- This part carries one motor of a quadcopter out from the frame's core. One design must serve all four corners, left and right.
- Datum: the inner clamp screw, x toward the motor, in mm. Two M3 clamp screws are at x = 0 and 20, between two flat plates.
- A spacer behind the root has a V-notch, 28° a side. Its sharp apex would lie at x = -10.4, and it is rounded to 3.2.
- Motor axis at x = 192: four M3 screws on a 19 circle, at 45° to x. The screw that retains the shaft is reached from below and has a 5.7 head.
- The motor's bell is 37.3 across and needs shelter from side knocks.
- A side brace takes two M3 screws at (130.5, 7.5) and (139.5, 7.5).
- Three 2.7 leads lie side by side on top.
- Load: 35 N up and 0.69 N m of torque at the motor; 14.6 N in steady hover.
- Dry air. 12,000 a year.

Stiffness and one part number decide this arm. It is laser-cut from 6 mm aluminium 7075-T6, flat, with plain through holes, so turning it over gives the other hand.

At the outer clamp hole the section is 10.8 x 6 mm. There 35 N x 172 mm / 64.8 mm³ gives 93 MPa, about a fifth of yield. In hover the motor rises 1.4 mm. At 4 mm thick it would rise more than three times as far. The 14 mm width also covers the three leads, 8.1 mm across.

A lug on one side takes the brace's screws and keeps their holes mostly out of the 14 mm width. The motor pad widens to 25 mm round the four screws, with an 8 mm hole for the key to the shaft's screw. The pointed tip runs 27 mm past the motor axis, 8 mm beyond the bell, and meets an obstacle before the bell does. A small window lightens it. Screw holes are drilled in a jig.

The part in build123d (millimetres):

```python
"""Arm."""

from build123d import *

SIDES = (1, -1)
CORNERS = ((-1, -1), (-1, 1), (1, 1), (1, -1))  # signs of x and y for the four motor screws, from the motor's axis
M3_HOLE = 3.2
ARM_T = 6
WINDOW_R = 1.6
ARM_LENGTH = 192
ARM_W = 14
ARM_BOLT = 20
ARM_ROOT = [(-10, 0, 3), (3, ARM_W / 2, 10)]
LUG_AT = 135
LUG_SCREW = 7.5
LUG_PITCH = 9
ARM_LUG = [(-13, ARM_W / 2, 5), (-8, 12, 4), (8, 12, 4), (13, ARM_W / 2, 5)]
ARM_PAD = [(-25, ARM_W / 2, 15), (-9, 13, 6), (0, 10.5, 6), (9.5, 13, 4), (14, 8, 4)]
ARM_TIP = (34, 0, 4)
TIP_WINDOW = [(14, -4.5), (25, 0), (14, 4.5)]
MOTOR_CIRCLE = 19  # standard 3115 motor foot, 4 x M3
MOTOR_RELIEF = 8
FOOT_HOLES = [(sx * MOTOR_CIRCLE / 8 ** 0.5, sy * MOTOR_CIRCLE / 8 ** 0.5) for sx, sy in CORNERS]


def rounded(corners):
    """A face from corners (x, y, radius)."""
    with BuildSketch() as face:
        Polygon(*[c[:2] for c in corners], align=None)
        for x, y, radius in corners:
            if radius:
                fillet(face.vertices().sort_by_distance((x, y, 0))[0], radius)
    return face.sketch if face.face().normal_at().Z > 0 else Sketch([-face.face()])


lug = [(LUG_AT + x, y, r) for x, y, r in ARM_LUG]
pad = [(ARM_LENGTH + x, y, r) for x, y, r in ARM_PAD + [ARM_TIP]]
plain_side = [(x, -y, r) for x, y, r in reversed(ARM_ROOT[1:] + pad[:-1])]
with BuildPart() as arm:
    with BuildSketch():
        add(rounded(ARM_ROOT + lug + pad + plain_side))
        with Locations((0, 0), (ARM_BOLT, 0), *[(LUG_AT + s * LUG_PITCH / 2, LUG_SCREW) for s in SIDES]):
            Circle(M3_HOLE / 2, mode=Mode.SUBTRACT)
        with Locations((ARM_LENGTH, 0)):
            Circle(MOTOR_RELIEF / 2, mode=Mode.SUBTRACT)
            add(rounded([(x, y, WINDOW_R) for x, y in TIP_WINDOW]), mode=Mode.SUBTRACT)
            with Locations(*FOOT_HOLES):
                Circle(M3_HOLE / 2, mode=Mode.SUBTRACT)
    extrude(amount=ARM_T)

result = arm.part
```
